- Folding carrying loop on a round lid: folds flush, stands up to lift. Datum: its pivot axis at the lid's centre, z up.
- Bearings: slots 5.4 wide, in walls from 62.6 to 65 on each side of centre, closed from above.
- Folded, it lies round one half of the lid, on 0.3 high pips on a ledge at z=-7.8, outside a wall of radius 65.
- It should be flush with the lid's top (z=7.5) and with its side, radius 78.7 at z=-7.5 and 77.3 at z=7.5.
- A wall 7.8 beyond the axis stops it just past upright.
- A 38 wide finger notch in the ledge, at mid-loop, gives the grip to raise it.
- Normally lifts a lid; at worst the full appliance, 34 N.
- Steam and washing-up liquid.
- 150,000 a year.

A half ring fills the recess and keeps the lid's outline when folded. I mould it in ABS, like a visible cover, as a channel 15 mm high with 2.6 mm walls. The open side faces down and is hidden when folded.

At 34 N the crown sees about 17 x 64 = 1,090 N·mm, which gives roughly 4 MPa in the channel. An open channel twists easily, so sixteen ribs of 1.4 mm run inside it in a zigzag.

The pins are moulded on, 5 mm across, with 0.2 mm of play each side in the slots, and reach in to 61.5 mm from centre. Each carries 17 N on a lever of about 2 mm, some 3 MPa.

The ends are rounded about the axis so that they turn in the recess, and are cored out to avoid thick plastic.

The model, in FreeCAD:

```python
"""Bail."""

import FreeCAD as App
import Part
from FreeCAD import Vector
from math import radians, sin, tan

DRAFT = 0.55  # ribs
LID_R = 80.5
COVER_Z = 238.3
TOP_Z = 272
LID_LEAN = 5.5
BAIL_H = 15
BAIL_R = 65.9
PIVOT_D = 5
PIVOT_END = 61.5
PIVOT_Z, BAIL_WALL, BAIL_RIBS = TOP_Z - BAIL_H / 2, 2.6, range(105, 260, 10)  # pins, channel and ribs

ORIGIN = Vector(0, 0, 0)
Z_AXIS = Vector(0, 0, 1)


def lid_r(z):
    return LID_R - (z - COVER_Z) * tan(radians(LID_LEAN))


def profile(*corners):
    """A polygon; a corner's third number rounds it."""
    points = [Vector(c[0], 0, c[1]) for c in corners]
    edges, ends = [], []
    for i, corner in enumerate(corners):
        p = points[i]
        if len(corner) < 3:
            ends.append((p, p))
            continue
        radius = corner[2]
        back = (points[i - 1] - p).normalize()
        ahead = (points[(i + 1) % len(points)] - p).normalize()
        half = back.getAngle(ahead) / 2
        start = p + back * (radius / tan(half))
        end = p + ahead * (radius / tan(half))
        middle = p + (back + ahead).normalize() * (radius / sin(half) - radius)
        edges.append(Part.Arc(start, middle, end).toShape())
        ends.append((start, end))
    for (_, a), (b, _) in zip(ends, ends[1:] + ends[:1]):
        edges.append(Part.LineSegment(a, b).toShape())
    return Part.Face(Part.Wire(Part.sortEdges(edges)[0]))


def spun(*corners):
    """An (r, z) profile revolved about z."""
    return profile(*corners).revolve(ORIGIN, Z_AXIS, 360)


def rib(length, width, tip, root, draft=DRAFT):
    """A plate on z, length x width at its tip and widening by the draft toward its root."""
    grow = 2 * abs(root - tip) * tan(radians(draft))
    sections = []
    for z, extra in ((tip, 0), (root, grow)):
        x, y = (length + extra) / 2, (width + extra) / 2
        sections.append(
            Part.makePolygon(
                [Vector(-x, -y, z), Vector(x, -y, z), Vector(x, y, z), Vector(-x, y, z), Vector(-x, -y, z)]
            )
        )
    return Part.makeLoft(sections, True, True)


def bail_ring(inset):
    half, low = BAIL_H / 2 - inset, -BAIL_H / 2
    return spun(
        (BAIL_R + inset, low),
        (lid_r(PIVOT_Z + low) - inset, low),
        (lid_r(PIVOT_Z + half) - inset, half, 0.8 + inset / 4),
        (BAIL_R + 0.3 + inset, half, 0.5 + inset / 3),
    )


def bail_form(inset):
    """The bail about its pivot as a solid, or the channel under it."""
    half, low = BAIL_H / 2 - inset, -BAIL_H / 2
    if inset:
        side = profile((-90, low), (-PIVOT_D / 2 + 0.3, low), (-PIVOT_D / 2, half), (-90, half))
    else:
        top, bottom = Vector(0, 0, half), Vector(0, 0, low)
        end = Part.Arc(bottom, Vector(half, 0, 0), top).toShape()
        sides = Part.makePolygon([top, Vector(-90, 0, half), Vector(-90, 0, low), bottom])
        side = Part.Face(Part.Wire([end] + sides.Edges))
    return bail_ring(inset).common(side.translated(Vector(0, -90, 0)).extrude(Vector(0, 180, 0)))


# a zigzag that keeps the channel from twisting
ribs = []
for i, a in enumerate(BAIL_RIBS):
    ribs.append(
        rib(16, 1.4, 2 - BAIL_H / 2, BAIL_H / 2)
        .rotated(ORIGIN, Z_AXIS, 50 * (-1) ** i)
        .translated(Vector(BAIL_R + 6, 0, 0))
        .rotated(ORIGIN, Z_AXIS, a)
    )
ribs = ribs[0].multiFuse(ribs[1:])

bail = bail_form(0)
for side in (-1, 1):
    bail = bail.fuse(
        Part.makeCylinder(
            PIVOT_D / 2, BAIL_R + 1 - PIVOT_END, Vector(0, side * PIVOT_END, 0), Vector(0, side, 0)
        )
    )
bail = bail.cut(bail_form(BAIL_WALL).cut(ribs))

# Pockets that core out the bail's round ends.
for side in (-1, 1):
    bail = bail.cut(rib(4.4, 6, 3.6, -BAIL_H / 2, 1.5).translated(Vector(1.9, side * (BAIL_R + 6), 0)))

result = bail.removeSplitter()
Part.show(result)
```
